We need 30 pulleys a year for the wheel drives of a mobile robot. Each takes a 15 mm wide HTD 3M belt from an 18-tooth motor pulley, which has flanges, and turns a vertical shaft at a quarter of the motor's speed. Peak torque on the shaft is 3.75 N m, in both directions.

Heights are from the top of the sleeve on which the pulley stands:

- The belt runs from 0.5 to 15.5 mm.
- The shaft is 12 mm in diameter and ends at 26.5 mm. Its 4 x 4 x 20 mm key lies between 3.5 and 23.5 mm.
- A fixed motor plate starts at 22.5 mm. Its edge passes 21 mm from the axis on one side.
- A gear turns 2.5 mm below the sleeve's top.

The pulley must not creep up the shaft, and must come off from above once the motor plate is off.

A quarter of the speed from 18 teeth means 72 teeth, 68 mm over the rim. The belt pulls 3.75 / 0.0344 = 109 N, and the key presses on the hub with 3.75 / 0.006 = 625 N. Over 16 x 1.5 mm of key flank that is 26 MPa, so aluminium 6061-T6 is enough.

The toothed rim is 16 mm high. It has no flanges, since the motor pulley's flanges guide the belt. Above it a 26 mm hub rises to the shaft's end: its 13 mm radius passes the motor plate's edge with 8 mm to spare. The hub gives the key its length and holds an M4 set screw, which bears on the key's back and stops the pulley from creeping.

Milling suits this number. The grooves are drilled in the solid, the rim is milled through them, and the tooth tips are rounded to 0.3 mm for the belt's roots. The keyway has square corners, which a cutter can't leave in the bore, so it is broached.

The model, in build123d:

```python
"""Drive pulley. Heights here are from the floor: the sleeve's top, from which the brief measures, lies at 225.5."""

from functools import cache
from math import cos, hypot, pi, radians, sin
from build123d import *

WHEEL_D = 160
AXLE_Z = WHEEL_D / 2
BEVEL_HUB = 58
DRIVE_TEETH = (18, 72)
DRIVE_PULLEY_Z = (225.5, 241.5)
DRIVE_HUB_TOP = 252
BELTS = {3: (0.38, 1.9, 1.22, 1.2), 5: (0.57, 3.2, 2.1, 1.7)}  # HTD pitch: pitch line over the rim, groove width and depth, belt's back
TIP_R = {3: 0.3, 5: 0.45}
BEARINGS = {"Steering": (45, 68, 12), "Shaft": (12, 24, 6), "Pinion": (12, 28, 8), "Wheel": (15, 35, 15.9), "Joint": (35, 55, 10), "Wrist": (25, 37, 7), "Cluster": (5, 11, 5), "Lift": (6, 15, 5)}
KEYS = {8: (2, 1.2, 1), 10: (3, 1.8, 1.4), 12: (4, 2.5, 1.8)}  # DIN 6885, by shaft: width, depth in the shaft and in the hub
CUT = Mode.SUBTRACT
CENTRE = [(0, 0)]


def polar(r, angle, about=(0, 0)):
    return about[0] + r * cos(radians(angle)), about[1] + r * sin(radians(angle))


def ring(r, count, start=0, about=(0, 0)):
    return [polar(r, start + 360 * k / count, about) for k in range(count)]


def face_at(side, at):
    """A place on a face that looks toward side. Its (u, v) are (x, y) on z faces, (y, z) on x faces and (x, z) on y faces."""
    axis, out = side[1], 1 if side[0] == "+" else -1
    turn = {"z": Rot(90 - 90 * out, 0, 0), "x": Rot(0, 90 * out, 0), "y": Rot(-90 * out, 0, 0)}[axis]
    return lambda u, v: Pos({"z": (u, v, at), "x": (at, u, v), "y": (u, at, v)}[axis]) * turn


def on(side, at, points):
    return [face_at(side, at)(*p) for p in points]


def polygon(points, plane=Plane.XY):
    return Face(Wire.make_polygon([plane.from_local_coords(p) for p in points]))


def half_section(profile):
    """The section of a round piece, from (diameter, z) corners."""
    return polygon([(d / 2, z) for d, z in profile], Plane.XZ)


def disc(d, z0, z1, points=CENTRE, mode=Mode.ADD, side="+z"):
    add([place * Solid.make_cylinder(d / 2, z1 - z0) for place in on(side, z0, points)], mode=mode)


def block(x, y, z, r=0, mode=Mode.ADD, along=Axis.Z):
    """A box between the given limits, its edges along one axis rounded."""
    box = Solid.make_box(x[1] - x[0], y[1] - y[0], z[1] - z[0], Plane((x[0], y[0], z[0])))
    add(box.fillet(r, box.edges().filter_by(along)) if r else box, mode=mode)


def span(size, middle=0):
    return middle - size / 2, middle + size / 2


def raise_(sketch, z0, z1, mode=Mode.ADD):
    extrude(Pos(0, 0, z0) * sketch, z1 - z0, dir=(0, 0, 1), mode=mode)


def holes(profile, side, at, points):
    tool = Solid.revolve(half_section([(0, 0), *profile, (0, profile[-1][1])]), 360, Axis.Z)
    add([place * tool for place in on(side, at, points)], mode=CUT)


def drilled(d, depth):
    return [(d, 0), (d, -depth)]


def seat(d, depth, lip=None, through=None):
    """An H7 bore with a lead-in, and the smaller bore of its shoulder."""
    return [(d + 1, 0), (d, -0.5), (d, -depth), *([(lip, -depth), (lip, -through)] if lip else [])]


def keyway(d, z0, z1):
    """Through a hub, on +x."""
    block((0, d / 2 + KEYS[d][2]), span(KEYS[d][0]), (z0, z1), mode=CUT)


def rim(teeth, pitch=3):
    """The outside radius of an HTD pulley."""
    return teeth * pitch / (2 * pi) - BELTS[pitch][0]


def grooves(teeth, pitch=3):
    _, width, depth, _ = BELTS[pitch]
    return ring(rim(teeth, pitch) - depth + width / 2, teeth)


@cache
def toothed(teeth, pitch=3):
    """An HTD pulley's face, the tips of its teeth rounded for the belt's roots."""
    with BuildSketch() as face:
        Circle(rim(teeth, pitch))
        with Locations(*grooves(teeth, pitch)):
            Circle(BELTS[pitch][1] / 2, mode=CUT)
        fillet([v for v in face.vertices() if hypot(v.X, v.Y) > rim(teeth, pitch) - 0.01], TIP_R[pitch])
    return face.sketch


SHAFT_KEYS = {8: (14, AXLE_Z + 48, AXLE_Z + BEVEL_HUB - 6), 12: (20, DRIVE_HUB_TOP - 13, DRIVE_HUB_TOP - 5.5)}  # by diameter: the key's length and height, the height of its set screw

low, top = DRIVE_PULLEY_Z
with BuildPart() as pulley:
    raise_(toothed(DRIVE_TEETH[1]), low, top)
    disc(26, top, DRIVE_HUB_TOP)
    holes(seat(BEARINGS["Shaft"][0], DRIVE_HUB_TOP - low), "-z", low, CENTRE)
    holes(drilled(4, 13), "+x", 13, [(0, SHAFT_KEYS[12][2])])
    keyway(12, low, DRIVE_HUB_TOP)

result = pulley.part
```
